Needed 300 times a year, this ring shrouds an upright propeller at the end of a school's underwater vehicle and carries its motor, in fresh and sea water. Heights are from the underside of the motor's support, a flat cross 4 mm thick with arms 10 mm wide, one of them pointing at the hull, and M3 screws on a 37.5 mm radius: the propeller, 64.5 mm across, ends 42 mm below; a 6.5 mm motor cable leaves 45° clockwise from the hull side, seen from above, 1.5 mm below; and, at the stern only, a tether arm passes 52.5 mm below. On the hull side a saddle of 41 mm radius, 34 mm high and centred 19.5 mm below, offers four M3 screws at ±7 mm across and ±11 mm in height, through which the ring must pass on 9 N of thrust and a 100 N push down on its far rim.

I turn the ring from ABS and mill the notches afterwards. A 68 mm bore leaves the blades 1.75 mm of room, and the saddle sets 82 mm outside, so the wall is 7 mm: enough for inserts in its end and its side.

The ring is 50 mm long. It stands 5.5 mm above the cross's underside and ends 44.5 mm below it, which covers the propeller and stays 8 mm off the tether arm. Four notches, 10.3 mm wide, take the arms, with an M3 insert in each floor. A fifth, 18 mm wide and 12 mm deep, lets the cable out.

The far-rim push makes about 7,850 N mm at the saddle, or some 135 N on each upper screw. Their inserts stop on shoulders in the wall, and a 3.2 mm hole beyond gives the tips room. The lip is rounded by 3 mm on both edges.

CAD program (FreeCAD, mm):

```python
"""End duct. Its lip is at z = 0, 5.5 mm above the underside of the motor's cross, and the hull lies toward -x.
END_TOP, BRACKET_TOP and FLANGE_Z are heights on the vehicle."""

import math

import FreeCAD as App
import Part
from FreeCAD import Vector

SHORT_INSERT = (4, 5, 7)
END_TOP = 121
DUCT_R = 41
BORE_R = 34
END_DUCT_L = 50
LIP_R, TAIL_R, TAIL_CHAMFER = 3, 3, 1.5
NOTCH_W, NOTCH_D = 10.3, 5.5
LEAD_NOTCH_W, LEAD_NOTCH_D, LEAD_NOTCH_ANGLE = 18, 12, 135  # the motor's leads leave an end duct through its lip
CROSS_SCREW_R = (DUCT_R + BORE_R) / 2
END_INSERT_YZ = (7, 11)
END_SINK = 1
TIP_ROOM = 3.2
BRACKET_TOP = 113
FLANGE_H = 34
QUARTERS = [(1, 1), (-1, 1), (-1, -1), (1, -1)]
FLANGE_Z = BRACKET_TOP - FLANGE_H / 2
X = Vector(1, 0, 0)
Z = Vector(0, 0, 1)

END_INSERTS = [Vector(END_SINK - DUCT_R, a * END_INSERT_YZ[0], FLANGE_Z - END_TOP + b * END_INSERT_YZ[1]) for a, b in QUARTERS]
END_ARMS = 0


def line(x1, z1, x2, z2):
    return Part.LineSegment(Vector(x1, 0, z1), Vector(x2, 0, z2)).toShape()


def quarter_arc(x, z, r, start):
    """A quarter circle about (x, z) in the XZ plane, clockwise from the angle start."""
    points = [Vector(x + r * math.cos(math.radians(a)), 0, z + r * math.sin(math.radians(a))) for a in (start, start - 45, start - 90)]
    return Part.Arc(*points).toShape()


def lip_notch(width, depth, angle):
    """A cutter for a notch through the wall, down from the lip."""
    box = Part.makeBox(12, width, depth, Vector(CROSS_SCREW_R - 6, -width / 2, -depth))
    return box.rotated(Vector(0, 0, 0), Z, angle)


def duct(length, arms, inserts):
    wall = Part.Wire([
        line(BORE_R, TAIL_CHAMFER - length, BORE_R, -LIP_R),
        quarter_arc(BORE_R + LIP_R, -LIP_R, LIP_R, 180),
        line(BORE_R + LIP_R, 0, DUCT_R - LIP_R, 0),
        quarter_arc(DUCT_R - LIP_R, -LIP_R, LIP_R, 90),
        line(DUCT_R, -LIP_R, DUCT_R, TAIL_R - length),
        quarter_arc(DUCT_R - TAIL_R, TAIL_R - length, TAIL_R, 0),
        line(DUCT_R - TAIL_R, -length, BORE_R + TAIL_CHAMFER, -length),
        line(BORE_R + TAIL_CHAMFER, -length, BORE_R, TAIL_CHAMFER - length),
    ])
    tube = Part.Face(wall).revolve(Vector(0, 0, 0), Z, 360)

    cutters = []
    # a notch for each arm of the cross, which bears on an insert in its floor
    for i in range(4):
        angle = arms + 90 * i
        cutters.append(lip_notch(NOTCH_W, NOTCH_D, angle))
        hole = Part.makeCylinder(SHORT_INSERT[0] / 2, NOTCH_D + SHORT_INSERT[2], Vector(CROSS_SCREW_R, 0, 0), -Z)
        cutters.append(hole.rotated(Vector(0, 0, 0), Z, angle))
    for place in inserts:
        mouth = place - X * END_SINK
        cutters.append(Part.makeCylinder(SHORT_INSERT[0] / 2, END_SINK + SHORT_INSERT[1], mouth, X))
        cutters.append(Part.makeCylinder(TIP_ROOM / 2, 10, mouth, X))
    for cutter in cutters:
        tube = tube.cut(cutter)
    return tube


tube = duct(END_DUCT_L, END_ARMS, END_INSERTS)
tube = tube.cut(lip_notch(LEAD_NOTCH_W, LEAD_NOTCH_D, LEAD_NOTCH_ANGLE))

result = tube.removeSplitter()
Part.show(result)
```
